- One of two bars on a robot's back that touch a charging dock's sprung contacts.
- The robot may arrive 25 mm to either side.
- The bar lies level in a plastic block. Datum: the pocket's floor, a 4 mm wall that can be reached from behind. The block's outer face is 5 mm further out, and the bar must stand proud of it.
- Clearance holes for M3 go through that wall 20 mm to either side of the middle.
- In the middle is a 7 mm hole for a brass M3 stud that carries the charging lead. Its thread is 6 mm long, and it must seat on metal.
- The second bar is 43 mm higher, at 24 V.
- Current: 20 Ah overnight, about 2.5 A.
- Daily docking, cleaned with damp cloths.
- 300 a year.

Brass conducts well, doesn't rust under damp cloths and taps easily. The part is a piece of 10 × 8 mm bar sawn to 62 mm, so only three threaded holes and the rounding of its front edges and corners are left to make.

At 62 mm it reaches 31 mm to either side, 6 more than the docking error. The face is 8 mm high. The bar is 10 mm deep and so stands 5 mm proud of the block, where the dock's contacts meet it first. Sharp front edges and corners could cut a hand that wipes them there, so they are rounded by 1 mm; the flat of the face is then 6 mm high and reaches 30 mm to either side, still 5 more than the docking error.

All three M3 threads are in the back, which leaves the front face whole. The outer two hold the bar in its block. The middle one takes the stud, which seats straight on the brass, so no plastic lies in the current's path to creep and loosen it. The threads are 6.5 mm deep for the stud's 6 mm, and their drilled holes end 1.5 mm short of the front. With 80 mm² of brass, 2.5 A doesn't warm it noticeably.

The part in FreeCAD (millimetres):

```python
"""Charge contact, about its middle: x points out of the robot, y runs along the bar. Its back, at x = -5, lies on the pocket's floor."""

import FreeCAD as App
import Part
from FreeCAD import Vector

PITCH = {2: 0.4, 3: 0.5, 4: 0.7, 5: 0.8, 6: 1}  # ISO coarse threads
CONTACT = (10, 62, 8)
CONTACT_SCREW_Y = 20
CONTACT_R = 1  # of the edges and corners that a wiping hand meets


def holes(shape, places, d, depth):
    """Holes that start at these places and run along +x."""
    for place in places:
        shape = shape.cut(Part.makeCylinder(d / 2, depth, place, Vector(1, 0, 0)))
    return shape


def blind_threads(shape, places, m, depth):
    shape = holes(shape, places, m, depth)
    return holes(shape, places, m - PITCH[m], depth + 4 * PITCH[m])


CONTACT_SCREWS, CONTACT_THREAD = [Vector(-CONTACT[0] / 2, k * CONTACT_SCREW_Y, 0) for k in (-1, 0, 1)], 6.5

contact = Part.makeBox(*CONTACT, Vector(*CONTACT) * -0.5)
edges = [e for e in contact.Edges if e.CenterOfMass.x > -CONTACT[0] / 2 + 0.01]  # all but the back's four edges
contact = contact.makeFillet(CONTACT_R, edges)
contact = blind_threads(contact, CONTACT_SCREWS, 3, CONTACT_THREAD)

result = contact
Part.show(result)
```
